- Lower seat of the force spring in a scoring head. It also keeps the spring on its shaft while the cutter below is off.
- Datum: a shoulder on the shaft, z = 0, up positive.
- The hardened shaft is 4.02 mm across from z = 0 to 5, and 3.98 mm above.
- A brass scale lies round the shaft from z = 0 to 0.8 and is bonded to this part's underside. Its eye is 7 mm across on the outside.
- The spring's ground end rests at z = 2. The spring is 6.1 mm inside and 8.5 mm outside, and 9.5 mm long at its shortest. A 1 mm long pilot enters its other end.
- Force: up to 67 N downward, with nothing beneath to help.
- Room temperature, dry. Make 200 a year.

With the cutter off, only this part's grip on the shaft holds back the spring, so it is pressed on. A 4 mm bore on the 4.02 mm seat gives 0.02 mm of interference.

The flange alone, 1.2 mm thick, would be a short hold. I add a 3 mm pilot upward, which also centres the spring: at 5.9 mm it has 0.1 mm of room all round inside the coil. The bore is then 4.2 mm long. To hold 67 N with a friction of 0.15 it needs only about 8 MPa of contact pressure. Both pilots together take 4 mm of the spring's shortest 9.5 mm, so they never meet.

The flange is 8 mm across, enough to carry the wire and to cover the scale's eye for bonding. Its lower rim has a 0.3 mm chamfer. It is a single turning job in 303 stainless, then tumbled and passivated.

The part in OpenSCAD (millimetres):

```openscad
// Spacer. Pressed on the shaft, it keeps the spring in the head when the cutter is off.
// Here z = 0 is the flange's top, where the spring rests, 2 mm above the shaft's shoulder.

$fn = 96;

SPACER_D = 8;
SPACER_T = 1.2;
SPRING_PILOT_D = 5.9;
SPACER_PILOT_L = 3;
SHAFT_D = 4;
EDGE = 0.3;

module spring_seat(d, thickness, pilot, bore, edge) {
    rotate_extrude()
        polygon([
            [bore / 2, -thickness],
            [d / 2 - edge, -thickness],
            [d / 2, -thickness + edge],
            [d / 2, 0],
            [SPRING_PILOT_D / 2, 0],
            [SPRING_PILOT_D / 2, pilot],
            [bore / 2, pilot]
        ]);
}

spring_seat(SPACER_D, SPACER_T, SPACER_PILOT_L, SHAFT_D, EDGE);
```
